This cover for a 60 g indoor quadcopter also guards its four rotors, and owners swap it with a small screwdriver. From the craft's centre, with y rearward and z up from the ground, the rotor axes stand at (±37, ±30.5); blades sweep 48.8 mm with tips near z = 19.5, and an arm 15 mm wide crosses inward of each rotor up to z = 22.2. A 10.2 mm lens has its face at y = -32.4, z = 36.2, tilted up 20°, and an aerial behind it reaches z = 41.5.

The frame offers nose lugs with outer faces at (±8.25, -39), a bar on each side, inner face at x = ±19.05, underside at z = 14.3 and raked 12°, plus a tail shelf at z = 24.5 with screw holes at (±6.1, 42.2) for 1.4 x 5 mm thread-forming screws, driven from below through its 1.2 mm. Inward of each bar, at (±18, 0), stands a post for the circuit board; with grommet and screw it is 4.2 mm across and reaches z = 20.4, and the board's corner lies on it at z = 17.4 to 18.2. A fin's tongue, 7.7 x 2.7 x 2.4 mm, enters each flank; its front end is rounded about (±7.8, 7.5, 40.3), and it runs rearward from there, rising 8°. Guards hit walls at 10 N and shouldn't reach the blades. We need 20,000 a year, within 150 x 140 mm.

Wall knocks and a light craft pull against each other, so I put the material where a guard bends. ABS is tough enough, takes colour and injection moulds at this volume. Walls are 0.95 mm; each guard is a 1.1 mm band with a belt 3 mm thick at z = 23.5. The mould parts at that belt, and the bore has draft both ways from it.

The nearest wall stands 1.7 mm from the blade tips. There are no spokes, so the shell lifts off past the propellers. A notch clears the top of each arm by about 1 mm. Tabs on both sides end in hooks with 0.7 mm barbs, raked like the bars so that a pull draws them in; two lugs take the tail screws.

The lens hole is 10.6 mm, which leaves 0.2 mm all round. It and the fin slots need slides. By estimate a front guard with a 2.5 mm belt would touch the blades at about 8 N, short of the 10 N asked. So the belt is 3 mm thick. That lifts the band's second moment of area from about 4.0 to 6.4 mm⁴ and the touch, by the same estimate, to between 12 and 13 N; the thicker belt costs about 0.7 g over the four guards.

The part in CadQuery (millimetres):

```python
"""Shell."""

from math import acos, atan2, cos, degrees, hypot, radians, sin, tan
import cadquery as cq

MOTOR_X, MOTOR_Y = 37, 30.5
DRAFT = 1
LEAN = tan(radians(DRAFT))
FAR = 150  # reach of a cutting body
PILOT_D = 1.1
BOSS_D = 3.4
WALL = 0.95
DUCT_CENTRE, DUCT_R = (36.8, 31.3), 27.1  # the round inner half of a guard
DUCT_CORNERS = [(62.7, 16.5), (60.7, 47.2), (34.1, 59.7), (9.2, 41.2)]
DUCT_BULGES = [(63.4, 32), (47.4, 54.4), (22.1, 52)]  # a point on each side between two corners
DUCT_FILLET = 3.5
SKIRT_Z, GUARD_Z, BELT_Z, RIM_Z = 16, 18.7, 23.5, 26.3
GUARD_WALLS = [(SKIRT_Z, 1.05), (21, 1.15), (BELT_Z, 3), (RIM_Z + 0.3, 1.15), (33, 1.03)]  # height, outer face beyond the bore; the belt stiffens the hoop, to keep it off the blades at 10 N
BORE = [(10, 0.22), (BELT_Z, 0.01), (50, 0.44)]  # the same for the inner face, drafted both ways from the belt
SKIRT_PLAN, SKIRT_RAMP = [(58, 24.5), (70, 24.5), (70, 56), (58.5, 54), (54, 46)], 35
ARM_ANGLE = 215  # of the notch over an arm, about the motor
ARM_NOTCH = [(-8.2, GUARD_Z - 1), (-7.3, 22.6), (-3, 23.2), (3.5, 23.2), (6.8, 22.6), (8.6, GUARD_Z - 1)]
ROOF_ACROSS = [(13, 31.2), (21, 30.3), (30, 28.4), (39, 27.2), (45, 26.8), (52, RIM_Z)]  # x, top of guards and deck
ROOF_ALONG = [(20, 31.3), (40.5, 28.9), (53, RIM_Z)]  # y, the same
BRIDGE_X = 26.3  # the inner end of the bridge between two guards
BRIDGE_END = [(34, 31.6), (50.8, 24.4)]  # x, z on its bevel
BRIDGE_PANEL, BRIDGE_PANEL_DEPTH = [(25, 2.6), (41.5, 2.2)], 0.2
HUMP_FRONT = [(-45, 3.8, 40.4, 5.7, 37.6, 13), (-27.6, 4.9, 44.3, 7.1, 41.4, 13), (-13.5, 5.7, 46.9, 7.9, 44.5, 13),
              (-9.6, 6.2, 48.4, 8.1, 45.8, 13), (-6.6, 6.2, 48.4, 8.3, 45.8, 13)]
HUMP_REAR = [(5, 6.0, 46.7, 7.9, 44.4, 17), (16.5, 5.1, 43.6, 7.0, 41.6, 18.5), (28, 4.4, 38.8, 6.4, 37.0, 19), (41, 5.0, 32.6, 7.1, 31.1, 19)]
HUMP_FOOT_Z, HUMP_FILLET = BELT_Z - 0.3, 1.8
TAIL_NOTCH = [(1.6, 34.5), (4.6, 41)]
NOSE, TAIL = [(-42, 25.4), (-26.2, 48.5)], [(40.2, 22), (38.6, 35)]  # y, z on the sloping front and back
CAMERA_TILT = 20
LENS_AT, LENS_HOLE_D, LENS_LIP = (-33, 36.4), 10.6, 0.5  # y, z on the wall of the recess
RECESS_SILL = [(-35.6, 29.3), (-43, 28.8)]
RECESS_PLAN, RECESS_FILLET = [(7.3, -42), (5.5, -28)], 0.9
CHIN, CHIN_BEVEL = [(-39, 8.8, 27.4, 4.6), (-46.5, 5.7, 23.6, 1.9), (-51.2, 4.1, 21.3, 1.4)], 38  # y; x, z of its top edge; the depth of its bevel
CHIN_PANEL, CHIN_PANEL_DEPTH = [(6.2, -41.2), (2.7, -52)], 0.5
SCOOP_Y, SCOOP_W, SCOOP_Z = (-27, -18.8), 8.4, 45.0
VENT = [(3.0, -4.6), (5.0, -4.6), (4.7, 8), (3.8, 18), (2.6, 18), (3.0, 8)]
SHOULDER = [(9, 35.4), (16.2, 32.9), (21, 29.9)]  # x, z on the web from the hump out to the guards
SHOULDER_PLAN = [(9, -6.9), (13.1, -6.9), (18.6, -12), (21, -9), (17, -6.6), (17, 6.6), (21, 9), (18.8, 11.6), (16.4, 9.5), (13.1, 10.6), (9, 10.6)]
FLANK_WINDOW = [(-18.3, BELT_Z), (-18.3, 31.8), (-7.5, 33.6), (10.8, 33.6), (10.8, BELT_Z)]  # y, z; it runs on under the shoulder
DECK_OPENING = [(10.4, -18), (14, -21), (BRIDGE_X, -12), (BRIDGE_X, 12), (13.2, 17), (13.2, 10.8), (10.4, 10.8)]
TAB = [(17.3, 32.1), (19.1, 12.4)]  # x, z on the outer face of the tab that hangs from a shoulder
TAB_T, TAB_HALF_W, TAB_FORK = 1.1, 6.2, [(4.5, 18.8), (1.6, 21.6)]  # it straddles a board post, and clears the board's corner when it is pressed in
TAB_GUSSET = (10.5, 24.5)  # x and z of its ends, under the shoulder and on the tab
HOOK_Z = 14.1
HOOK_BARB = 0.7
HOOK_RAKE = tan(radians(12))  # barb and bar are raked, so that a pull draws the hook in
SHELL_SCREW, LUG_TOP_Z = (6.1, 42.2), 28.5
LUG_WEB = [(6.4, 41.5), (7.4, 38), (9.1, 38), (9.1, 41.5)]  # from the lug forward into the hump's flank
BRACE, BRACE_TOP_Z = [(8.2, 43.5), (11.4, 48.2), (19.4, 50.6)], 26.7  # the outer face of the rib from each lug to its guard
FIN_SEAT, FIN_SEAT_W = (7.8, 7.5, 40.3), 4
FIN_TONGUE_W, FIN_TONGUE_L, FIN_TONGUE_SPAN, FIN_TONGUE_RISE, FIN_PLAY = 2.7, 2.4, 5, 8, 0.2  # oblong, so that it keys the fin
FIN_PAD_X, FIN_PAD_Y, FIN_PAD_Z = 5.4, (5.1, 14.9), 37.8  # the wall is thicker round the slot
SHELF_Z = 24.5


def polar(radius, angle, centre=(0, 0)):
    return centre[0] + radius * cos(radians(angle)), centre[1] + radius * sin(radians(angle))


def both_sides(half):
    """A symmetric outline from its right half."""
    return [*half, *((-a, b) for a, b in reversed(half))]


def both_ends(half):
    return [*half, *((a, -b) for a, b in reversed(half))]


def left_and_right(body):
    return body.mirror("YZ", union=True)


def four_corners(body):
    return left_and_right(body).mirror("XZ", union=True)


def outline(points, radius=0):
    """A flat wire through the points, its corners rounded."""
    area = sum(a * d - b * c for (a, b), (c, d) in zip(points, [*points[1:], points[0]]))
    wire = cq.Wire.makePolygon([cq.Vector(a, b, 0) for a, b in (points if area > 0 else points[::-1])], close=True)
    return wire.fillet2D(radius, wire.Vertices()) if radius else wire


def draw_out(wire, plane, start, end, taper=0):
    """A flat wire drawn out along the plane's normal; with a taper it narrows toward the end."""
    length = end - start
    if taper * length < 0:
        far = wire.offset2D(-abs(length) * tan(radians(taper)), "intersection")[0]
        body = cq.Solid.makeLoft([wire, far.moved(cq.Location((0, 0, length)))])
    else:
        body = cq.Solid.extrudeLinear(cq.Face.makeFromWires(wire), cq.Vector(0, 0, length), taper=taper)
    place = cq.Workplane(plane).workplane(offset=start).plane.location
    return cq.Workplane(obj=body.moved(place))


def prism(points, plane, start, end, radius=0, taper=0):
    """An outline drawn out along the plane's normal; with a taper it narrows toward the end."""
    return draw_out(outline(points, radius), plane, start, end, taper)


def across(y):
    """The place of the plane across the craft at y, with x and z as its axes."""
    return cq.Plane.named("XZ", (0, y, 0)).location


def inset(profile, by):
    """A polyline moved to its right-hand side."""
    ways = [(cq.Vector(*q) - cq.Vector(*p)).normalized() for p, q in zip(profile, profile[1:])]
    rights = [cq.Vector(way.y, -way.x) for way in ways]
    moves = [(a + b) * (by / (1 + a.dot(b))) for a, b in zip([rights[0], *rights], [*rights, rights[-1]])]
    return [(p[0] + move.x, p[1] + move.y) for p, move in zip(profile, moves)]


def duct_bore():
    """The inner outline of the rear left guard."""
    def tangent(corner, way):
        """The angle at which a straight side from a corner meets the round half."""
        dx, dy = corner[0] - DUCT_CENTRE[0], corner[1] - DUCT_CENTRE[1]
        return degrees(atan2(dy, dx) + way * acos(DUCT_R / hypot(dx, dy))) % 360

    first, last = tangent(DUCT_CORNERS[-1], 1), tangent(DUCT_CORNERS[0], -1)
    start, middle, end = (polar(DUCT_R, angle, DUCT_CENTRE) for angle in (first, (first + last) / 2, last))
    plan = cq.Workplane("XY").moveTo(*start).threePointArc(middle, end).lineTo(*DUCT_CORNERS[0])
    for bulge, corner in zip(DUCT_BULGES, DUCT_CORNERS[1:]):
        plan = plan.threePointArc(bulge, corner)
    wire = plan.close().val()
    return wire.fillet2D(DUCT_FILLET, [v for v in wire.Vertices() if any(hypot(v.X - x, v.Y - y) < 0.1 for x, y in DUCT_CORNERS)])


def ducts(rows):
    """Four bodies round the rotors; rows: height, distance beyond the bore."""
    bore = duct_bore()
    sections = [bore.offset2D(out)[0].moved(cq.Location((0, 0, z))) for z, out in rows]
    return four_corners(cq.Workplane(obj=cq.Solid.makeLoft(sections, True)))


def hump_section(row, wall):
    y, crown_x, crown_z, bevel_x, bevel_z, lean = row
    foot_z = HUMP_FOOT_Z - 2 * wall
    half = inset([(0, crown_z), (crown_x, crown_z), (bevel_x, bevel_z), (bevel_x + (bevel_z - foot_z) * tan(radians(lean)), foot_z)], wall)[1:]
    wire = outline(both_sides(half))
    return wire.fillet2D(HUMP_FILLET - wall, [v for v in wire.Vertices() if v.Y > HUMP_FOOT_Z + 1]).moved(across(y))


def recess_profile():
    """y, z of the wall that the lens looks through, and of the sill below it."""
    rise = 14
    return [(LENS_AT[0] + rise * tan(radians(CAMERA_TILT)), LENS_AT[1] + rise), *RECESS_SILL]


def hump(wall=0):
    """The fuselage; with a wall, the room in it, which is open at the tail."""
    slope = inset(NOSE, wall)
    body = (
        cq.Workplane(obj=cq.Solid.makeLoft([hump_section(row, wall) for row in HUMP_FRONT], True))
        .union(cq.Solid.makeLoft([hump_section(row, wall) for row in [HUMP_FRONT[-1], *HUMP_REAR]]))
        .cut(prism([(TAIL[0][0], 0), *TAIL, (FAR, TAIL[1][1]), (FAR, 0)], "YZ", -20, 20))
        .cut(prism([(slope[0][0] - 0.4, 0), *slope, (-FAR, slope[1][1]), (-FAR, 0)], "YZ", -20, 20))
    )
    if wall:
        front = inset(recess_profile()[::-1], wall)
        under_scoop = [(SCOOP_Y[0] - 3, SCOOP_Z - wall), (SCOOP_Y[1] + wall, SCOOP_Z - wall), (SCOOP_Y[1] + 3 * wall, SCOOP_Z + 3), (SCOOP_Y[0] - 3, SCOOP_Z + 3)]
        pad = [(FIN_PAD_X + WALL - wall, FIN_PAD_Y[0]), (20, FIN_PAD_Y[0]), (20, FIN_PAD_Y[1]), (FIN_PAD_X + WALL - wall, FIN_PAD_Y[1])]
        body = (
            body.cut(prism([*front, (front[0][0], front[-1][1])], "YZ", -20, 20))
            .cut(prism(under_scoop, "YZ", -20, 20))
            .cut(left_and_right(prism(pad, "XY", FIN_PAD_Z + WALL - wall, 50, taper=-DRAFT)))
        )
    return body


def above_roof(depth=0):
    """All that lies over the rims of the guards and the deck between them."""
    fall = [(x, z - depth) for x, z in ROOF_ACROSS]
    half = (
        cq.Workplane("XZ")
        .moveTo(0, fall[0][1])
        .lineTo(*fall[0])
        .spline(fall[1:], includeCurrent=True)
        .lineTo(FAR, fall[-1][1])
        .lineTo(FAR, FAR)
        .lineTo(0, FAR)
        .close()
        .extrude(FAR, both=True)
    )
    along = both_sides([*((y, z - depth) for y, z in ROOF_ALONG), (FAR, RIM_Z - depth), (FAR, FAR)])
    return left_and_right(half).union(prism(along, "YZ", -FAR, FAR))


def deck(wall=0):
    """The web between the four guards, with the bridges' bevelled ends; with a wall, the room beneath it."""
    end = inset([*BRIDGE_END, (BRIDGE_END[1][0] + 0.05, BELT_Z - 1)], wall)
    foot = (end[1][0] + 0.4, 10) if wall else (end[2][0], BELT_Z - 0.1)
    plan = [(14, -39.5 if wall else -37), (60, -12), (60, 12), (14, SHELL_SCREW[1] + BOSS_D / 2 + 1 if wall else TAIL[1][0])]
    return (
        prism(both_sides([*end[:2], foot]), "XZ", -FAR, FAR)
        .intersect(prism(both_sides(plan), "XY", 5, 40, taper=DRAFT))
        .cut(above_roof(1.15 * wall))
    )


def shoulder(depth):
    """The left web from the hump out to the guards, from its top down to a depth."""
    web = prism([*SHOULDER, *inset(SHOULDER, depth)[::-1]], "XZ", -20, 20)
    return web.intersect(prism(SHOULDER_PLAN, "XY", 20, 40, radius=0.6))


def flank_window():
    return prism(FLANK_WINDOW, "YZ", -15, 15, radius=0.6)


def chin_side(row, wall=0):
    """x, z of the upper and lower edge of the chin's bevel."""
    _, x, z, depth = row
    x, z, depth = x - 0.15 * wall, z - 1.6 * wall, depth - 1.3 * wall
    return [(x, z), (x + depth * tan(radians(CHIN_BEVEL)), z - depth)]


def chin(wall=0):
    """The beak under the nose; with a wall, the room beneath it."""
    sections = []
    for row in CHIN[:2] if wall else CHIN:
        top, edge = chin_side(row, wall)
        half = [top, edge, (edge[0] + (edge[1] - 15) * LEAN, 15)] if wall else [top, edge]
        sections.append(outline(both_sides(half)).moved(across(row[0] + wall / 2)))
    return cq.Workplane(obj=cq.Solid.makeLoft(sections, True))


def guards_from_below(wall):
    """The guards as they stand in the hollow of the shell, thicker toward the top."""
    return ducts([(4, wall - 0.28), (50, wall + 0.52)])


def shell_room():
    """The hollow under hump, deck and chin, and the openings round the shoulders."""
    # the lens passes behind the lip of its hole as the shell is lowered
    lens_way = cq.Solid.extrudeLinear(lens_disc(LENS_HOLE_D / 2 - 0.1), cq.Vector(0, -LEAN / 2, -1).normalized() * 12)
    return (
        flank_window()
        .union(left_and_right(prism(DECK_OPENING, "XY", BELT_Z - 1, ROOF_ACROSS[0][1] + 0.4)))
        .cut(left_and_right(shoulder(WALL)))
        .union(hump(WALL))
        .union(deck(WALL))
        .union(chin(WALL))
        .union(lens_way)
        .cut(guards_from_below(WALL))
    )


def tab_x(z):
    """The outer face of the left tab at a height."""
    (top_x, top_z), (tip_x, tip_z) = TAB
    return tip_x - (tip_x - top_x) * (z - tip_z) / (top_z - tip_z)


def side_tab():
    """The left tab, braced by a gusset, forks round a board post. Each prong is a snap hook."""
    top, (tip_x, tip_z) = TAB
    hook_x, inner = tab_x(HOOK_Z), inset(TAB, TAB_T)
    side = [top, (hook_x, HOOK_Z), (hook_x + HOOK_BARB, HOOK_Z + HOOK_BARB * HOOK_RAKE), (hook_x + HOOK_BARB, HOOK_Z - 0.4), (tip_x - 0.3, tip_z), (inner[1][0], tip_z), (inner[0][0], top[1] + 0.5)]
    front = [(TAB_HALF_W + 0.25, top[1] + 1), (TAB_HALF_W, tip_z - 1), (TAB_FORK[0][0] + 0.15, tip_z - 1), *TAB_FORK]
    inner_x, low_z = TAB_GUSSET
    under = inset(SHOULDER, WALL / 2)
    gusset = [(inner_x, FLANK_WINDOW[2][1] + 0.7), under[1], (tab_x(top[1]) - WALL / 2, top[1] - 0.5), (tab_x(low_z) - WALL / 2, low_z)]
    return (
        prism(side, "XZ", -12, 12)
        .intersect(prism(both_sides(front), "YZ", 0, 30))
        .union(prism(gusset, "XZ", -WALL / 2, WALL / 2))
    )


def lug_top():
    """The top of the left boss at the tail, which runs into the guard and the hump."""
    (x, y), r = SHELL_SCREW, BOSS_D / 2
    (back_x, back_y), (front_x, front_y), (outer_x, _), _ = LUG_WEB
    meet_x = back_x + (front_x - back_x) * (back_y - (y - r)) / (back_y - front_y)
    wire = (
        cq.Workplane("XY")
        .moveTo(outer_x, y - r)
        .threePointArc((outer_x + r, y), (outer_x, y + r))
        .lineTo(x, y + r)
        .threePointArc((x - r, y), (x, y - r))
        .lineTo(meet_x, y - r)
        .lineTo(front_x, front_y)
        .lineTo(outer_x, front_y)
        .close()
        .val()
    )
    return wire.fillet2D(0.4, [v for v in wire.Vertices() if v.Y < front_y + 0.1])


def brace_plan():
    return [*BRACE, *inset(BRACE, WALL)[::-1]]


def recess():
    """The hollow in the nose that the lens looks out of."""
    floor = recess_profile()
    return (
        prism([*floor, (floor[-1][0], floor[0][1])], "YZ", -10, 10)
        .intersect(prism(both_sides(RECESS_PLAN), "XY", 27, 49, taper=-DRAFT))
        .edges()
        .filter(lambda edge: edge.Center().y > -40 and edge.Center().z < 45)
        .fillet(RECESS_FILLET)
    )


def fin_oblong(width):
    """It runs back from the seat's origin and rises with the fin."""
    return (
        cq.Workplane("XY")
        .center(*polar(FIN_TONGUE_SPAN / 2, FIN_TONGUE_RISE))
        .slot2D(FIN_TONGUE_SPAN + width, width, FIN_TONGUE_RISE)
        .val()
    )


def fin_socket():
    """The spot face and the slot for the left fin."""
    seat = cq.Plane.named("YZ", FIN_SEAT)
    spot_face = draw_out(fin_oblong(FIN_SEAT_W + 2 * FIN_PLAY), seat, 0, 5, taper=-DRAFT)
    return spot_face.union(draw_out(fin_oblong(FIN_TONGUE_W + FIN_PLAY), seat, 0, -FIN_TONGUE_L - 0.3))


def lens_disc(radius, back=0):
    """A disc square to the line of sight, behind the lip in the wall of the recess."""
    sight = cq.Vector(0, -cos(radians(CAMERA_TILT)), sin(radians(CAMERA_TILT)))
    centre = cq.Vector(0, *LENS_AT) - sight * LENS_LIP + cq.Vector(0, back, 0)
    return cq.Face.makeFromWires(cq.Wire.makeCircle(radius, centre, sight))


def lens_hole():
    """It is drawn straight forward, through the leaning wall."""
    return cq.Solid.extrudeLinear(lens_disc(LENS_HOLE_D / 2, WALL), cq.Vector(0, -6, 0))


def chin_panel():
    top = [(y, z - CHIN_PANEL_DEPTH) for y, _, z, _ in CHIN]
    over = prism([*top, (top[-1][0] - 1, top[-1][1] - 0.5), (top[-1][0] - 1, top[0][1])], "YZ", -10, 10)
    return over.intersect(prism(both_sides(CHIN_PANEL), "XY", 15, 30))


def make_shell():
    # guards with their skirts and notches, and the deck between them
    below_guards = (
        cq.Workplane("XY", origin=(0, 0, GUARD_Z - 10))
        .box(FAR, FAR, 10, centered=(True, True, False))
        .cut(four_corners(prism(SKIRT_PLAN, "XY", SKIRT_Z - 0.1, GUARD_Z + 0.5, taper=-SKIRT_RAMP)))
    )
    radial = cq.Plane(origin=(MOTOR_X, MOTOR_Y, 0), xDir=(*polar(1, ARM_ANGLE + 90), 0), normal=(*polar(1, ARM_ANGLE), 0))
    bridge_panels = left_and_right(prism(both_ends(BRIDGE_PANEL), "XY", BELT_Z, 35, radius=1))
    shell = (
        ducts(GUARD_WALLS)
        .cut(above_roof())
        .union(deck())
        .cut(below_guards)
        .cut(four_corners(prism(ARM_NOTCH, radial, 22, 30)))
        .cut(bridge_panels.intersect(above_roof(BRIDGE_PANEL_DEPTH)))
    )
    # fuselage, hollowed from below
    shell = (
        shell.union(hump())
        .union(left_and_right(shoulder(WALL)))
        .union(chin())
        .cut(shell_room())
        .union(left_and_right(side_tab()))
    )
    # lugs for the two screws at the tail, braced to the guards
    pilots = (
        cq.Workplane("XY", origin=(0, 0, SHELF_Z))
        .pushPoints(both_sides([SHELL_SCREW]))
        .circle(PILOT_D / 2)
        .extrude(LUG_TOP_Z - SHELF_Z)
    )
    shell = (
        shell.union(left_and_right(prism(brace_plan(), "XY", BELT_Z, BRACE_TOP_Z, taper=DRAFT / 2)))
        .union(left_and_right(draw_out(lug_top(), "XY", LUG_TOP_Z, SHELF_Z, taper=DRAFT)))
        .cut(pilots)
        .cut(ducts(BORE))
    )
    # recess and hole for the lens, sunk panel on the chin
    shell = shell.cut(recess()).cut(lens_hole()).cut(chin_panel())
    # scoop, vents, tail notch and fin sockets
    scoop = both_sides([(SCOOP_W / 2, y) for y in SCOOP_Y])
    return (
        shell.cut(prism(scoop, "XY", SCOOP_Z, SCOOP_Z + 4, radius=1.8, taper=-10))
        .cut(left_and_right(prism(VENT, "XY", 41, 50, radius=0.5)))
        .cut(prism(both_sides(TAIL_NOTCH), "XY", 30, 50, radius=0.8))
        .cut(left_and_right(fin_socket()))
    )


result = make_shell()
```
